- One of two upright side plates that carry an agitator's motor above a kettle lid.
- Datum: the agitator's axis on the lid's top face.
- The plates' inner faces stand 62 mm from the axis, one on each side.
- Motor plate above: underside at 203 mm, 126 mm long in the direction of the cheeks.
- A flange bearing, 108 mm square, sits on the lid between the plates and is slid in from the rear. Its screws and those of the shaft sleeve must be reached from there, as the wall of the kettle's hood stands 5 mm ahead of the plates.
- Motor: 7 kg; its torque reaches 375 N m when a block jams.
- Warm and outdoors.
- Four are needed each year.

The motor's weight is nothing here; its torque counts. The two cheeks stand 130 mm apart between their middles, so 375 N m pushes each one along its own plane with 2.9 kN. With the full 203 mm as lever, that is 585 N m on a section of 126 × 6 mm, or 37 MPa. S235 of 6 mm is ample, and it welds well to lid and motor plate.

A closed box would be stiffer still, but it would shut in the bearing. One sheet folded round the front would leave the rear open too, but at 37 MPa its stiffness isn't needed, and it takes two bends. Two flat plates leave the rear open, so the bearing slides in and tools reach every screw from there. The bearing has 8 mm of air to each plate.

Each cheek is therefore a plain laser-cut rectangle, 126 × 203 mm. The height fills the space from lid to motor plate, and the length matches the motor plate, so the upper weld runs along its whole edge.

CAD program (FreeCAD, mm):

```python
"""Stirrer cheek, drawn lying flat: x is its length, y its height and z its thickness.

The origin is the middle of one face, which stands 101.5 mm above the lid when fitted.
"""

import FreeCAD as App
import Part
from FreeCAD import Vector

PLATE_T = 12
LID_Z = 1135
DISC_T = 6
STIR_TOP = 1350
STIR_L = 126

w = STIR_L
d = STIR_TOP - PLATE_T - LID_Z
t = DISC_T

result = Part.makeBox(w, d, t, Vector(-w / 2, -d / 2, 0))
Part.show(result)
```
